- Roof and skirt over two blade discs of a robot mower: it holds cuttings and stones in and carries a soft bumper.
- Datum: the underside of a flat steel frame, midway between the discs; x forward, y to the right.
- Discs at x = 48, y = 122 and x = -48, y = -122. Blades reach 128 mm from each centre and work from 56 to 128 below the frame. Motor housings up to 89 mm wide move up and down there.
- Castor tubes, 28 mm, at x = 250, y = ±198, joined by a 3 mm beam on edge, 24 high. Lift switches, 8 mm, at x = 227, y = ±198.
- An upper shell ends 41 below the datum. Its outline runs from x = 351 to -190 and y = ±315, with corner radii of 137 in front and 72 behind.
- The bumper goes round front, sides and rear corners, fixed from below, 80 under the datum.
- Side skids clamp the pan to the frame over 3 mm spacers.
- Below the skirt, the skids and a rear guard reach 138 below the datum; a front comb, from y = -155 to 155, reaches 118.
- Wet grass, stones, frost. 4,000 a year.

The pan must take stones from inside and knocks from outside, and wet grass should fall off it. PP is cheap and hard for grass to stick to. Plain PP turns brittle near 0 °C, so it must be an impact copolymer, which stays tough in frost. At this size and number I mould it in one piece with 3 mm walls, which also match the skids' spacers.

It has two steps. A dome lies against the frame and gives the discs height. At 41 mm below the frame it widens to the shell's outline, and a skirt goes on down to 80 mm. Blades set lower than that run under it, by up to 48 mm, and there the pan no longer holds stones in: the skids, the rear guard and the front comb must stop them. The skirt itself can't go deeper, because the bumper is fixed under its edge. The brief's comb leaves the front corners between comb and skids open, and it ends 10 mm above the lowest blades. So I ask the comb's designer for a longer one, and the mower must not be built without it: it reaches 131 mm below the frame, 3 mm lower than the blades, and goes on round both corners until, at the lowest blades' height, it laps the skids' front ends by 20 mm. The skids stand 34 mm inside the skirt's wall, so the comb's ends turn in there and leave no more than 20 mm beside them. Its other teeth stand right under the skirt's wall, over 90 mm from the castor tubes' axes, and the wheels sweep 80. On the present comb's line, at x = 328, they would come within 77 mm and the wheels would strike them. Small stones can still fly out through the comb's 20 mm gaps, which let the grass in, so a test with steel balls fed to the blades must show whether that is safe. All sides lean by 3 degrees so that the deep shape leaves the mould.

Thirteen bosses along the skirt take thread-forming screws for the bumper from below. The screws in the seven foremost, three in front and two at each corner and side, hold the longer comb too. The roof has 94 mm openings for the motor housings, 32 mm holes for the castor tubes and an 8 mm slot for their beam, and 16 mm holes for the lift switches, besides clearance for the screws and nuts of the frame. Small holes in the step let the bumper's sensor leads through.

CAD program (CadQuery, mm):

```python
"""Pan.

Drawn in the robot's frame: x to the tail, y to the right, z up from the ground.
The brief's datum lies at x = -358, y = 0, z = 158, and its x runs the other way.
"""

import math
import cadquery as cq


def tan(degrees):
    return math.tan(math.radians(degrees))


def polar(radius, count, start=0):
    return [(radius * math.cos(a := math.radians(start + 360 * k / count)), radius * math.sin(a)) for k in range(count)]


def pairs(points):
    """Each (x, y, ...) on the right side, then each on the left."""
    return [(p[0], side * p[1], *p[2:]) for side in (1, -1) for p in points]


WALL = 3  # walls
BOSS_D, BOSS_DRAFT, PILOT_D = 8.4, 0.6, 3.3
CLINCH = {4: (5.4, 7.9, 2), 5: (6.4, 8.7, 2), 6: (8.7, 11, 4)}  # self-clinching nuts: hole, body, height; they take the screws where a sheet is thinner than the thread
SPACERS = {6: (6.4, 12, WALL), 8: (8.4, 13, WALL)}  # steel rings that carry a bolt's load through a plastic wall
LID_SCREWS = pairs([(-94, 50), (94, 50)])
DECK_FRONT, DECK_REAR, DECK_Y, FRONT_R, REAR_R = -709, -168, 315, 137, 72
SKIRT_Z = 78
SPLIT_Z = 117
FRAME_Z = 158
# front, rear, half width, front radius, rear radius
PAN_SKIRT, PAN_DOME, PAN_DRAFT = (DECK_FRONT, DECK_REAR, DECK_Y, FRONT_R, REAR_R), (-658, -199, 286, 114, 50), 3
SKID_X = -375
SURROUND_WELLS, SKID_SCREWS = [(-283, 274), (-510, 272)], [(SKID_X + x, 264) for x in (-65, 0, 65)]
SHELL_WELLS = pairs([(-480, 172)])
PANEL_WELLS = pairs([(-643, 105)])
BUMPER_FRONT_SCREWS = [(DECK_FRONT + 10, y) for y in (-120, 0, 120)]
BUMPER_SIDE_SCREWS = [*((DECK_FRONT + FRONT_R + x, DECK_Y - FRONT_R + y) for x, y in polar(FRONT_R - 10, 1, 135)), (-520, DECK_Y - 10), (-380, DECK_Y - 10), (-250, DECK_Y - 10), (DECK_REAR - 10, 220)]
LEAD_HOLE = 6
FRONT_LEAD, SIDE_LEAD = (DECK_FRONT + 8, 60), (-561, DECK_Y - 8)
CARRIER_X = -335
CUTTER_X, CUTTER_STAGGER, CUTTER_Y = -358, 96, 122  # the cuts overlap by 10; the corners of swung blades pass each other by 5
CUTTERS = [(CUTTER_X - side * CUTTER_STAGGER / 2, side * CUTTER_Y) for side in (1, -1)]
RODS = [(CARRIER_X - 45, -40), (CARRIER_X + 45, 40)]
HEIGHT_MOTOR_SCREWS = pairs([(CARRIER_X - 14, 14), (CARRIER_X + 28, 14)])
CUP_HOLE = 94
CASTORS = pairs([(-608, 198)])
SOCKET_DS = (28, 24)
LIFT_SWITCHES = [(x + 23, y) for x, y in CASTORS]
BRAKE_RELAY, BRAKE_RESISTORS, RELAY_EARS, RESISTOR_EARS = (-305, 135), [(-268, 135), (-246, 135)], 64, 40
DECK_BOARD = (-528, 0)
BRAKE_SCREWS = [(x, y + side * ears / 2) for (x, y), ears in ((BRAKE_RELAY, RELAY_EARS), *((at, RESISTOR_EARS) for at in BRAKE_RESISTORS)) for side in (1, -1)]
FRAME_NUTS = SHELL_WELLS + pairs(SURROUND_WELLS) + PANEL_WELLS + [(DECK_BOARD[0] + u, DECK_BOARD[1] + v) for u, v in LID_SCREWS] + BRAKE_SCREWS
BUMPER_SCREWS = BUMPER_FRONT_SCREWS + pairs(BUMPER_SIDE_SCREWS)


def outline(plan, z, grow):
    """The rounded outline at height z, with each side moved outward."""
    front, rear, y, front_r, rear_r = plan
    x0, x1, y, r0, r1 = front - grow, rear + grow, y + grow, front_r + grow, rear_r + grow
    return (
        cq.Workplane("XY", origin=(0, 0, z))
        .moveTo(x0 + r0, -y)
        .lineTo(x1 - r1, -y)
        .tangentArcPoint((r1, r1))
        .lineTo(x1, y - r1)
        .tangentArcPoint((-r1, r1))
        .lineTo(x0 + r0, y)
        .tangentArcPoint((-r0, -r0))
        .lineTo(x0, r0 - y)
        .tangentArcPoint((r0, -r0))
        .close()
        .val()
    )


def tapered(plan, bottom, top, inset):
    """A prism that has the plan's size at the top and widens downward by the draft."""
    spread = (top - bottom) * tan(PAN_DRAFT)
    wires = [outline(plan, bottom, spread - inset), outline(plan, top, -inset)]
    return cq.Workplane(obj=cq.Solid.makeLoft(wires, True))


def pan_body(inset=0):
    skirt = tapered(PAN_SKIRT, SKIRT_Z - 10, SPLIT_Z - inset, inset)
    return skirt.union(tapered(PAN_DOME, SKIRT_Z, FRAME_Z - inset, inset))


def pegs(points, d, length, draft):
    """Round pegs that stand on the skirt's lower plane, narrowing upward by the draft."""
    cone = cq.Solid.makeCone(d / 2, d / 2 - length * tan(draft), length)
    return cq.Workplane("XY", origin=(0, 0, SKIRT_Z)).pushPoints(points).eachpoint(lambda at: cone.moved(at))


def holes(points, d, z):
    return cq.Workplane("XY", origin=(0, 0, z)).pushPoints(points).circle(d / 2).extrude(-(WALL + 1))


# The dome over the cutting discs and the skirt round them
pan = (
    pan_body()
    .cut(pan_body(WALL))
    .cut(cq.Workplane("XY", origin=(-100, 0, SKIRT_Z - 200)).box(1400, 800, 200, centered=(True, True, False)))
)

# the seven foremost hold the front comb too
pan = pan.union(pegs(BUMPER_SCREWS, BOSS_D, SPLIT_Z - SKIRT_Z - 1, -BOSS_DRAFT))
pan = pan.cut(pegs(BUMPER_SCREWS, PILOT_D, SPLIT_Z - SKIRT_Z - WALL, BOSS_DRAFT / 2))

pan = pan.cut(
    cq.Workplane("XY", origin=(CASTORS[0][0], 0, FRAME_Z))
    .rect(8, CASTORS[0][1] - CASTORS[1][1])
    .extrude(-(WALL + 1))
)
for points, d in (
    (CUTTERS, CUP_HOLE),
    (CASTORS, SOCKET_DS[0] + 4),
    (LIFT_SWITCHES, 16),
    (pairs(SKID_SCREWS), SPACERS[6][1] + 3),
    (FRAME_NUTS, CLINCH[4][1] + 3),
    (RODS + HEIGHT_MOTOR_SCREWS, 13),
):
    pan = pan.cut(holes(points, d, FRAME_Z))
pan = pan.cut(holes([FRONT_LEAD, *pairs([SIDE_LEAD])], LEAD_HOLE, SPLIT_Z))

result = pan
```
